A 60 kg drone lands on four equal legs, 48 a year, and the worst-loaded one takes 610 N upward and a quarter of that as drag. Each hangs from the flat underside of a beam 316 mm above the ground, which ends 95 mm from the aircraft's mid-plane and has M5 threads at 30 and 60 mm. The beam is screwed to a plywood frame, whose face also reaches below it and lies 30 mm from the line of these threads. The foot should stand about 400 mm out, in a bought rubber cap for 25 × 8 mm flat bar with a 2 mm sole, on wet or stony ground.

A single curved leaf does the work of strut and spring. The moment is greatest where it leaves the beam: 610 N × 0.301 m = 184 N m. A section of 58 × 8 mm has 619 mm³, so the stress is 297 MPa, and the drag's twist adds about 42 MPa of shear. That calls for 7075-T6 with its yield of about 500. A root of 60 mm would bring the stress down to 287 MPa, but reach just to the frame beside the bolts, with no gap; 58 mm leaves 1 mm a side.

Toward the foot the lever shrinks, so the width tapers from 58 to 25 mm, which also fits the rubber cap. The thickness stays at 8 mm, so the blank can be cut from plate, by water jet, as a laser leaves fine cracks in the edges of this alloy.

From a flat root the blank is rolled to a quarter circle of 295 mm outside radius. It springs back so far that the rolls must take it to a mean radius of about 167 mm, which strains its surface by 4 / 167 = 2.4 %, still mild enough for this hard alloy. But this leaves some 230 MPa in the surface, and a landing, which opens the bow, adds 287 MPa where the bow begins: together 517, past the yield. So each leg is pressed open once before anodising, with 700 N at the foot, 15% more than the worst landing, to take its small set there and not under the aircraft. A short straight shin enters the cap. Two 5.5 mm holes take the bolts, and black anodising guards against wet ground.

The part in build123d (millimetres):

```python
"""Leg. A quarter-circle leaf that tapers toward the foot; its origin is on the floor under the fuselage's middle."""

from collections import namedtuple
from build123d import *

PITCH = {3: 0.5, 4: 0.7, 5: 0.8, 6: 1.0, 8: 1.25, 12: 1.0}
CLEAR = {3: 3.4, 4: 4.5, 5: 5.5, 6: 6.6, 8: 8.5}
LEG_TOP, LEG_T, LEG_R, LEG_FOOT_X = 316, 8, 295, 400  # R and FOOT_X on the outside
LEG_ROOT_X, LEG_ROOT_W, LEG_FOOT_W = 18, 58, 25  # the root clears the frame, 30 mm from the bolts' line, by 1 mm
LEG_BOLTS = (30, 60)
FOOT_WALL = 2
UP = (Align.CENTER, Align.CENTER, Align.MIN)
Bore = namedtuple("Bore", "at along d depth tapped", defaults=[False])


def tap_drill_depth(bore):
    return bore.depth + 2 * PITCH[bore.d]


def drilled(bores):
    """Sinks holes into the part being built; a tapped one has its tap drill's room below the thread."""
    for bore in bores:
        mouth = Plane(bore.at, z_dir=bore.along)
        hole = Solid.make_cylinder(bore.d / 2, bore.depth, mouth)
        if bore.tapped:
            hole = hole.fuse(Solid.make_cylinder((bore.d - PITCH[bore.d]) / 2, tap_drill_depth(bore), mouth))
        add(hole, mode=Mode.SUBTRACT)


LEG_BEND_X = LEG_FOOT_X - LEG_R
LEG_SHIN = LEG_TOP - LEG_R - FOOT_WALL
LEG_BORES = [Bore((x, 0, LEG_TOP), (0, 0, -1), CLEAR[5], LEG_T + 2) for x in LEG_BOLTS]

# Once rolled, it is pressed open with 700 N at the foot, before anodising
bow = Axis((LEG_BEND_X, 0, LEG_TOP - LEG_R), (0, 1, 0))
root = lambda width: Plane.YZ.offset(LEG_BEND_X) * Pos(0, LEG_TOP - LEG_T / 2) * Wire.make_rect(width, LEG_T)
with BuildPart() as leg:
    add(Solid.make_loft([root(LEG_ROOT_W + (LEG_FOOT_W - LEG_ROOT_W) * k / 12).rotate(bow, 90 * k / 12) for k in range(13)]))
    with Locations((LEG_ROOT_X, 0, LEG_TOP)):
        Box(LEG_BEND_X - LEG_ROOT_X, LEG_ROOT_W, LEG_T, align=(Align.MIN, Align.CENTER, Align.MAX))
    with Locations((LEG_FOOT_X - LEG_T / 2, 0, FOOT_WALL)):
        Box(LEG_T, LEG_FOOT_W, LEG_SHIN, align=UP)
    drilled(LEG_BORES)

result = leg.part
```
